- Carries a satellite receiver with a compass above the tail boom of an unmanned helicopter, and ties the boom's two clamps together.
- Clamps: flat tops at one height, each 12 mm long and 46 mm wide. Datum: the front clamp's centre; the rear one is 80 mm aft.
- Each top has M3 threads 12.5 mm either side of the centre line.
- Clamp screw heads of 5.5 mm diameter stand 19 mm either side of the centre line and must stay reachable.
- An M3 locking screw enters the front clamp on the centre line.
- Receiver: 36 × 36 × 10 mm, 20 g, on a foam pad of 32 × 26 mm midway between the clamps. Nothing magnetic beneath it.
- Turns of 3 g; -10 to 40 °C.
- 100 a year.

The receiver weighs next to nothing, so the interfaces decide the shape. A flat plate is enough: 92 × 32 mm, laser cut from 1.5 mm aluminium, which does not disturb the compass.

The length runs to the outer faces of both clamps. The width leaves 0.25 mm to the clamp screws' heads on either side, so those screws can be tightened with the plate in place. Four 3.4 mm holes fix it to the clamps, and a fifth lets the locking screw through. The receiver overhangs the plate by 2 mm a side, but its pad is fully supported. Corners are rounded to 3 mm.

The part in CadQuery (millimetres):

```python
"""Avionics tray. Carries the satellite receiver, and ties the two boom clamps together; it lies between the heads of their screws.
x runs aft, with the front clamp's centre at x = 104; the underside, z = 0, lies on the clamps' tops."""

import cadquery as cq

CLEAR = {3: 3.4, 4: 4.5}
PLATE_T = 1.5
SADDLE_X = (104, 184)
SADDLE_T = 12
AVIONICS_HALF = 16
AVIONICS_SCREW_Y = 12.5

result = (
    cq.Workplane("XY", origin=(SADDLE_X[0] - SADDLE_T / 2, 0, 0))
    .box(SADDLE_X[1] - SADDLE_X[0] + SADDLE_T, 2 * AVIONICS_HALF, PLATE_T, centered=(False, True, False))
    .edges("|Z")
    .fillet(3)
    .faces(">Z")
    .workplane(origin=(0, 0, 0))
    .pushPoints([(SADDLE_X[0], 0), *((x, way * AVIONICS_SCREW_Y) for x in SADDLE_X for way in (-1, 1))])
    .hole(CLEAR[3])
)
```
